Top of an outrunner's bell: joins magnet ring, shaft and propeller, and moves the cooling air. Datum: top face of the ring, z up.

- Steel ring: 92 outside, 88.2 bore, below z = 0. In it 42 magnets, 5 wide and 2 thick, inner faces at radius 42, tops at z = −2, evenly spaced.
- Shaft: 12.045 seat pressed in from above, head 14.5 × 1.7 resting at z = 12.
- Shim under the hub at z = 2.5.
- Fixed parts below: column 30 across up to z = 1.5, with a bearing to keep dry; coils up to z = 1.2, inside radius 40; stator with its seat, 54 inside and 83 outside, up to z = −1.75.
- Propeller face at z = 14: four M3 on a 20 mm circle, four M4 on 23.
- Loads: 150 N up, 5.2 N m, 5 N m tilting, 5,280 rpm in either direction.
- Air comes up through the stator; rain falls from above.
- 1,500 per year.

Shaft bore and ring spigot must run true to each other, so both are turned in one chucking, in 6061-T6. Fan, notches and threads are milled after.

The spigot is 88.28, 0.08 tight in the ring, and goes 6 deep. Its lower 4 mm is cut into 42 notches of 5.1, which set the pitch and height of the magnets and key the ring to the cap.

The top is closed against rain. Under it ten straight blades, 2 thick, work in both directions and blow through three 1 mm slits in the rim. The slits leave the lower rim hanging on ten necks about 4 mm wide and 2 high. At 5.2 N m each carries 5.2/0.0415/10 = 13 N, or under 2 MPa.

A collar of bore 31 reaches 7.5 down over the column and keeps spray off the bearing. The propeller's threads are blind, 7 and 8 deep, in a solid hub, and the shaft's head sits in a recess below the propeller's face.

The part in build123d (millimetres):

```python
"""Rotor cap."""

from build123d import *

LEAD_IN = 0.4
BREAK = 0.3
PITCH = {3: 0.5, 4: 0.7, 5: 0.8}
POD_H = 31
RIM_GAP = 0.2
MOUNT_H = 20
MOTOR_D, RED_H = 92, 7.5
COLUMN_TOP = 29.5
SHAFT_D = 12
STATOR_D = 83
STACK_H = 18
ROTOR_GAP, RING_H = 0.5, 20
CAP_H, SLITS, SLIT_H, SLIT_PITCH, FIRST_SLIT = 10.5, 3, 1, 2, 4.5
SLIT_DEPTH = 4.5  # the grooves in the rim break into the fan, and are its outlets
POLES, AIR_GAP, MAGNET_T, MAGNET_W, BOND_LINE = 42, 0.5, 2, 5, 0.1
COMB_H, COMB_PLAY = 4, 0.1  # the cap's spigot goes on as teeth between the magnets
CAP_BORE, CAP_PRESS, COLLAR_D, COLLAR_BORE = 85, 0.08, 34, 31
BLADES, BLADE_W, BLADE_Z, BLADE_CORNER = 10, 2, 2.5, 3.2
PROP_BOSS_D = 32
PROP_BOSS_H = 3.5
PROP_HOLES = ((3, 20, 0, 7), (4, 23, 45, 8))  # propeller face, four M3 on 20 and four M4 on 23: thread, circle, first angle, depth
HEAD_D = 14.5
HEAD_H = 2
WAVE_FITTED = 0.5
SHIM_T = 0.5  # picked in steps of 0.1, to give the wave washer its fitted height
TUBE_Z = POD_H + RIM_GAP + MOUNT_H / 2
BASE_Z = TUBE_Z + MOUNT_H / 2
STACK_FOOT = RED_H + ROTOR_GAP
RING_Z = BASE_Z + STACK_FOOT
CAP_Z = RING_Z + RING_H
MAGNET_STOP = STACK_H - RING_H
CAP_FOOT = MAGNET_STOP - COMB_H
CAP_CEILING = FIRST_SLIT + (SLITS - 1) * SLIT_PITCH + SLIT_H
RING_BORE = STATOR_D + 2 * (AIR_GAP + MAGNET_T + BOND_LINE)
SHIM_Z = BASE_Z + COLUMN_TOP + WAVE_FITTED
HUB_FACE = SHIM_Z + SHIM_T - CAP_Z
PROP_FACE = CAP_H + PROP_BOSS_H


def drilled_depth(d, thread):
    """A blind hole runs on past its thread, to give the tap room."""
    return thread + 1.6 * PITCH[d]


def kinks(sketch):
    """The corners of a sketch, without the points where its edges run on smoothly."""
    ends, found = [(e.position_at(t), e.tangent_at(t)) for e in sketch.edges() for t in (0, 1)], []
    for vertex in sketch.vertices():
        one, other = [tangent for point, tangent in ends if (point - Vector(vertex)).length < 1e-4]
        if abs(one.dot(other)) < 0.999:
            found.append(vertex)
    return found


def half_section(*points):
    """The outline of a turned piece from (radius, z) or (radius, z, chamfer)."""
    outline = []
    for before, here, after in zip(points[-1:] + points[:-1], points, points[1:] + points[:1]):
        corner = Vector(here[:2])
        outline += [corner + (Vector(p[:2]) - corner).normalized() * here[2] for p in (before, after)] if here[2:] else [corner]
    with BuildSketch(Plane.XZ) as section:
        with BuildLine():
            Polyline(*outline, close=True)
        make_face()
    return section.sketch


def sectors(inner_r, outer_r, count, spoke_w, corner, first_spoke=0):
    """The rounded openings between spokes."""
    with BuildSketch() as openings:
        Circle(outer_r)
        Circle(inner_r, mode=Mode.SUBTRACT)
        with PolarLocations(0, count, first_spoke):
            Rectangle(outer_r + 1, spoke_w, align=(Align.MIN, Align.CENTER), mode=Mode.SUBTRACT)
        fillet(kinks(openings), corner)
    return openings.sketch


def fan_rooms():
    return sectors(COLLAR_D / 2, CAP_BORE / 2, BLADES, BLADE_W, BLADE_CORNER, 180 / BLADES)


rim_r, spigot_r, foot = MOTOR_D / 2, (RING_BORE + CAP_PRESS) / 2, CAP_FOOT
with BuildPart() as cap:
    revolve(half_section(
        (SHAFT_D / 2, HUB_FACE), (COLLAR_BORE / 2, HUB_FACE), (COLLAR_BORE / 2, foot, BREAK), (COLLAR_D / 2, foot), (COLLAR_D / 2, BLADE_Z),
        (CAP_BORE / 2, BLADE_Z), (CAP_BORE / 2, foot), (spigot_r, foot, LEAD_IN), (spigot_r, 0), (rim_r, 0), (rim_r, CAP_H),
        (PROP_BOSS_D / 2, CAP_H), (PROP_BOSS_D / 2, PROP_FACE, LEAD_IN), (HEAD_D / 2 + 0.1, PROP_FACE),
        (HEAD_D / 2 + 0.1, PROP_FACE - HEAD_H), (SHAFT_D / 2, PROP_FACE - HEAD_H, BREAK)), Axis.Z)
    # the top is shut against rain; radial blades throw the air out through the rim, whichever way the bell turns
    with BuildSketch(Plane.XZ), Locations(*[(rim_r, FIRST_SLIT + k * SLIT_PITCH) for k in range(SLITS)]):
        Rectangle(2 * SLIT_DEPTH, SLIT_H, align=(Align.CENTER, Align.MIN))
    revolve(axis=Axis.Z, mode=Mode.SUBTRACT)
    extrude(Pos(Z=BLADE_Z) * fan_rooms(), CAP_CEILING - BLADE_Z, dir=(0, 0, 1), mode=Mode.SUBTRACT)
    # a notch for each magnet sets its pitch and height, and keys the ring to the cap
    with BuildSketch(Plane.XY.offset(foot)), PolarLocations(CAP_BORE / 2, POLES):
        Rectangle(2 * MAGNET_T, MAGNET_W + COMB_PLAY)
    extrude(amount=COMB_H, mode=Mode.SUBTRACT)
    for d, circle, first, thread in PROP_HOLES:
        with Locations((0, 0, PROP_FACE)), PolarLocations(circle / 2, 4, first):
            Hole(d / 2, thread)
            Hole((d - PITCH[d]) / 2, drilled_depth(d, thread))

result = cap.part
```
